A motor trolley tows a pallet cart by upright pins. This part sits in the middle of the cart's axle and holds the bush in which a pin slides. The datum is the axle's centre.

- Axle: a round steel bar of 39.96 mm, with a locating dimple of 5.6 x 3 mm in its underside for an M8 dog-point screw. The part must slide on along the bar and then sit without play.
- Pin axis: vertical, 90 mm from the axle toward the cart's middle.
- Bush: 30 mm across in a seat 14 mm long. Its flange rests 1 mm below datum. An M5 screw enters its side at half the seat's length, from along the axle.
- At full fall, the pin's foot, 42 mm across, comes up to 16 mm below datum.
- Loads: 800 N along the road, 1 kN sideways.
- Outdoors; 20 a year.

The bush's height is given, and it puts the thrust almost level with the axle's centre. The block is therefore a clamp with a flat tongue: 800 N pulls straight along the tongue and hardly tries to turn the clamp.

The tongue is 14 mm thick, the bush's length, and its underside stays 1 mm above the pin's foot at full fall. At 48 mm wide it leaves 9 mm either side of the bush, where thrust gives under 5 MPa, even beside the screw's thread. Radii of 12 mm blend it into the body.

The 40 mm bore is split by a 2 mm slit, so the block slides on freely and an M8 screw then closes it without play. A threaded hole below takes the dog screw that fixes its place and angle, and a side thread takes the bush's screw.

I mill it from 6061-T6: outline and bore from one side, then the bush seat from below and the slit from the end. At 20 a year a casting tool has no place.

CAD program (build123d, mm):

```python
"""Tow block. The origin is the axle's centre: X points toward the cart's middle, Y up and Z along the axle."""

from build123d import *

ON_BASE = (Align.CENTER, Align.CENTER, Align.MIN)
BELOW = (Align.CENTER, Align.CENTER, Align.MAX)
CLEAR = {3: 3.4, 4: 4.5, 5: 5.5, 6: 6.6, 8: 9, 10: 11}  # ISO 273 medium
LEAD_IN = 0.5
WHEELBASE = 1930
TYRE_R = 340
AXLE_Y = WHEELBASE / 2
AXLE_Z = TYRE_R
AXLE_D = 40
FLOAT_DOWN = 42
POST_Y = 875
POST_TOP = 278
TOW_REACH = AXLE_Y - POST_Y
TOW_W, TOW_R, TOW_TONGUE, TOW_EAR, TOW_SLIT, TOW_SCREW_Y = 48, 28, 14, 46, 2, -34
PIN_FOOT = (42, 4)
BUSH_D = 30
BUSH_Z = POST_TOP + PIN_FOOT[1] + FLOAT_DOWN + 1 + TOW_TONGUE
TONGUE_TOP, TONGUE_LOW = BUSH_Z - AXLE_Z, BUSH_Z - AXLE_Z - TOW_TONGUE
TOW_END, BUSH_SCREW_AT = TOW_REACH + TOW_W / 2, (TOW_REACH, TONGUE_TOP - TOW_TONGUE / 2, TOW_W / 2)


def tow_block_outline():
    with BuildSketch() as outline:
        Polygon((-TOW_EAR, -TOW_R), (TOW_R, -TOW_R), (2 * TOW_R, TONGUE_LOW), (TOW_END, TONGUE_LOW), (TOW_END, TONGUE_TOP), (2 * TOW_R, TONGUE_TOP),
                (TOW_R - 8, TOW_R), (-TOW_EAR, TOW_R), align=None)
        fillet(outline.vertices().group_by(Axis.X)[-2], 12)
    return outline.sketch


with BuildPart() as block:
    extrude(tow_block_outline(), amount=TOW_W / 2, both=True)
    Hole(AXLE_D / 2)
    chamfer([e for e in block.edges().filter_by(GeomType.CIRCLE) if abs(e.radius - AXLE_D / 2) < 0.01], LEAD_IN)
    with Locations((-TOW_EAR / 2, 0)):
        Box(TOW_EAR, TOW_SLIT, TOW_W, mode=Mode.SUBTRACT)
    with Locations(BUSH_SCREW_AT):
        Hole(5 / 2, TOW_W / 2)
    with Locations(Plane.XZ):
        Cylinder(8 / 2, TOW_R, align=ON_BASE, mode=Mode.SUBTRACT)
        with Locations((TOW_REACH, 0)):
            Hole(BUSH_D / 2)
        with Locations((TOW_SCREW_Y, 0)):
            Cylinder(CLEAR[8] / 2, TOW_R, align=ON_BASE, mode=Mode.SUBTRACT)
            Cylinder(8 / 2, TOW_R, align=BELOW, mode=Mode.SUBTRACT)

result = block.part
```
